The drive of a manual vacuum valve needs a housing that stands on the valve's bonnet, guides a bronze nut and carries the spindle's bearing block. Up from the bonnet, which is 60 mm wide, a 37.95 mm collar rises 3 mm, four M5 x 20 screws at (±24, ±24) must reach 13.5 mm below its face and two M3 screws at (0, ±24) come up 6 mm, the 37.9 mm nut slides 50 mm, its 7.9 mm brass pin, which must be visible, moves from 42 to 92 mm on the +x side, and at 105 mm sits the block, with a 37.95 mm spigot 7 mm long and four M3 screws on a 44 mm circle, under a knob with a 51 mm skirt. Shutting pulls the block outward with 500 N and a hard twist puts 136 N on the pin; 400 a year, in room air, baked at 150 °C.

One bore lines up collar, nut and bearing block, so the housing is a single piece with the bore cut right through. It is turned from 6061-T6, and the foot and slot are milled.

- **Tube:** 50 mm outside, which clears the knob's skirt by 0.5 mm. The 6 mm wall leaves about 1.5 mm of metal on each side of the M3 threads.
- **Foot:** 60 mm square and 12 mm thick. Counterbores 5.5 mm deep sink the M5 heads and leave 6.5 mm, so the 20 mm screws reach 13.5 mm below it. Two blind M3 holes underneath take the bonnet's screws.
- **Slot:** it guides the pin and shows it. It runs 2 mm past the pin at each end, so it never acts as the stop.
- **Coat:** bore and slot are hard-anodised, because nut and pin rub there. They are cut to 38.05 and 8.05 mm to leave room for it. The outside is powder-coated.

The part in build123d (millimetres):

```python
"""Housing."""

import math
from build123d import *

EDGE = 0.4
PITCH = {3: 0.5, 4: 0.7, 5: 0.8, 6: 1}  # ISO metric coarse
FLANGE_Y = 135
PLATE_T = 8
FOOT_SPAN = 48
BOLT_CLEAR, HEAD_D, HEAD_DEPTH = 5.5, 9, 5.5
STROKE = 50
RESERVE = 1
OPENED = 16  # the stem's way out from shut
PIN_Y = 209
PIN_SLOT = 8
ANODISED = 0.05
FOOT_W, FOOT_T, FOOT_R, TUBE_D = 60, 12, 1, 50
TUBE_BORE, TUBE_END = 38, 256
SMALL_SCREW = 3
SMALL_TAP_DEPTH = 8
BLOCK_CIRCLE = 44
FOOT_Y = FLANGE_Y + 2 * PLATE_T
HOUSING_L, HOUSING_BORE, SLOT_W = TUBE_END - FOOT_Y, TUBE_BORE + ANODISED, PIN_SLOT + ANODISED
SLOT_MIDDLE, SLOT_SPAN = PIN_Y - OPENED + STROKE / 2 - FOOT_Y, STROKE + 4 * RESERVE


def grid(across, along):
    return [(i * across / 2, j * along / 2) for i, j in ((1, 1), (-1, 1), (-1, -1), (1, -1))]


def ring_of(diameter, count, start=0):
    angles = [math.radians(start + 360 * i / count) for i in range(count)]
    return [(diameter / 2 * math.cos(a), diameter / 2 * math.sin(a)) for a in angles]


BLOCK_HOLES = ring_of(BLOCK_CIRCLE, 4, 45)
FOOT_HOLES = grid(FOOT_SPAN, FOOT_SPAN)
TIE_HOLES = ring_of(FOOT_SPAN, 2, 90)
UP = (Align.CENTER, Align.CENTER, Align.MIN)


def turned(*steps, bore=0, z=0):
    """A solid of (diameter, length) steps that rise from z."""
    with BuildPart(mode=Mode.PRIVATE) as part:
        with BuildSketch(Plane.XZ):
            for diameter, length in steps:
                with Locations((bore / 2, z)):
                    Rectangle((diameter - bore) / 2, length, align=Align.MIN)
                z += length
        revolve(axis=Axis.Z)
    return part.part


def tapped(size, depth):
    """A blind tapped hole down from z = 0, drilled three pitches deeper than its thread."""
    run_out = 3 * PITCH[size]
    return turned((size - PITCH[size], run_out), (size, depth), z=-depth - run_out)


screw_hole = tapped(SMALL_SCREW, SMALL_TAP_DEPTH)
with BuildPart() as housing:
    with BuildSketch():
        RectangleRounded(FOOT_W, FOOT_W, FOOT_R)
    extrude(amount=FOOT_T)
    chamfer(housing.edges().group_by(Axis.Z)[0], EDGE)
    Cylinder(TUBE_D / 2, HOUSING_L, align=UP)
    Hole(HOUSING_BORE / 2)
    with Locations(*[(x, y, FOOT_T) for x, y in FOOT_HOLES]):
        CounterBoreHole(BOLT_CLEAR / 2, HEAD_D / 2, HEAD_DEPTH)
    with Locations(*[(x, y, HOUSING_L) for x, y in BLOCK_HOLES]):
        add(screw_hole, mode=Mode.SUBTRACT)
    with Locations(-Plane.XY), Locations(*TIE_HOLES):
        add(screw_hole, mode=Mode.SUBTRACT)
    with BuildSketch(Plane.YZ):
        with Locations((0, SLOT_MIDDLE)):
            SlotCenterToCenter(SLOT_SPAN, SLOT_W, rotation=90)
    extrude(amount=TUBE_D, mode=Mode.SUBTRACT)

result = housing.part
```
